Both legs and the waist of a 1.4 m walking robot meet in this part. Datum: the hip pitch axis (x) at the robot's middle; y points back, z up.

- Two cups with the hip drives bolt on at x = ±30 mm. Each has a 100.85 mm register, 2 mm long, and six M4 screws on a 109 mm circle, one of them at the top.
- The drives, 96 mm across, reach inward to x = ±6.5 mm.
- The waist sleeve stands on top at z = 59 mm: 40 mm pilot bore, four M5 screws at 46 mm along x and 60 mm along y.
- Near the top, the part passes a round cover opening of 112 mm. Elsewhere the cover leaves a radius of 61 mm.
- Cables come down on the waist axis and 38 mm behind it. The hip plugs must be reached from behind.
- Each hip drive can react with 160 N m, both in the same direction.
- 400 a year.

The two hip drives lie end to end, so the natural shape is a thick ring round them with a flat for the waist. I mill it from 7075-T6; at 400 a year a casting tool would still leave every seat to be machined.

The ring is 60 mm wide, with a 97 mm bore that clears the drives by 0.5 mm. Its wall of 9.5 mm makes room for the M4 threads on the 109 mm circle. Each face has a 101 mm register, 2.5 mm deep.

Both drives together can tip the waist with 320 N m. Two of the M5 screws then take about 2.0 kN each, well inside their preload; their threads are 9 mm deep. A 39.85 mm spigot centres the sleeve.

The top corners are trimmed to a 53 mm radius to pass the cover. A 24 mm hole and a 30 × 22 mm slot let the cables down, and a 38 × 30 mm hatch at the back gives access to the plugs.

The model, in CadQuery:

```python
"""Pelvis block."""

import cadquery as cq

BOTH = (1, -1)
THROUGH = 400
REGISTER = 0.15  # large registers between frame pieces
LEAD_IN = 0.4
PITCH = {4: 0.7, 5: 0.8}
PILOT_H = 2
LARGE_OD = 96
DRIVE_ROOM = 0.5  # all round a drive in its pocket
BLOCK_W, BLOCK_R = 60, 59
CUP_OD = 101
CUP_PCD = 109
SLEEVE_OD = 110
SLEEVE_PILOT = 40
SLEEVE_SCREWS = (46, 60)  # spacing along x and y
LOOM_SLOT, LOOM_SLOT_Y = (30, 22), 38
PLUG_HATCH, TRUNK_HOLE = (38, 30), 24  # way to the hip plugs from behind, and down from the waist drive
BARREL_NECK_R = 56


def round_form(*points):
    """Solid through (diameter, z) points, round the z axis."""
    outline = [(0, points[0][1])] + [(d / 2, z) for d, z in points]
    return cq.Workplane("XZ").polyline(outline).close().revolve(360, (0, 0, 0), (0, 1, 0)).val()


def bored(d, depth):
    """Seat with a lead-in."""
    return round_form((d + 2 * LEAD_IN, 0), (d, -LEAD_IN), (d, -depth), (0, -depth))


def tapped(m, depth):
    """Tapped to depth; the core drill goes 2 further."""
    core = m - PITCH[m]
    return round_form((m, 0), (m, -depth), (core, -depth), (core, -depth - 2), (0, -depth - 2 - 0.3 * core))


top = cq.Workplane("XY", origin=(0, 0, BLOCK_R))

block = (
    cq.Workplane("YZ")
    .circle(BLOCK_R - 1)
    .extrude(BLOCK_W / 2, both=True)
    .union(cq.Workplane("XY").box(BLOCK_W, SLEEVE_OD - 16, BLOCK_R, centered=(True, True, False)))
    .edges("|X")
    .filter(lambda e: 1 < e.Center().z < BLOCK_R - 1)
    .fillet(10)
)
block = block.cut(cq.Workplane("YZ").circle(LARGE_OD / 2 + DRIVE_ROOM).extrude(BLOCK_W, both=True))

# the corners stay inside the cover's neck
block = block.cut(top.rect(THROUGH, THROUGH).circle(BARREL_NECK_R - 3).extrude(-22))

spigot = top.circle((SLEEVE_PILOT - REGISTER) / 2).extrude(PILOT_H).edges(">Z").chamfer(LEAD_IN)
block = block.union(spigot)

loom_slot = (
    cq.Workplane("XY", origin=(0, LOOM_SLOT_Y, BLOCK_R))
    .rect(*LOOM_SLOT)
    .extrude(-38)
    .edges("|Z")
    .fillet(6)
)
trunk_hole = cq.Workplane("XY", origin=(0, 0, BLOCK_R + PILOT_H)).circle(TRUNK_HOLE / 2).extrude(-BLOCK_R)
plug_hatch = (
    cq.Workplane("XZ", origin=(0, BLOCK_R, 0))
    .rect(*PLUG_HATCH)
    .extrude(BLOCK_R)
    .edges("|Y")
    .fillet(6)
)
block = block.cut(loom_slot).cut(trunk_hole).cut(plug_hatch)

cup_seat = bored(CUP_OD, PILOT_H + 0.5)
cup_screw = tapped(4, 9)
for s in BOTH:
    face = cq.Plane(origin=(s * BLOCK_W / 2, 0, 0), xDir=(0, 1, 0), normal=(s, 0, 0))
    block = block.cut(cq.Workplane(obj=cup_seat.moved(face.location)))
    block = block.cut(
        cq.Workplane(face)
        .polarArray(CUP_PCD / 2, 30, 360, 6)
        .eachpoint(lambda loc: cup_screw.moved(loc), True)
    )

sleeve_screw = tapped(5, 9)
block = block.cut(top.rarray(*SLEEVE_SCREWS, 2, 2).eachpoint(lambda loc: sleeve_screw.moved(loc), True))

result = block
```
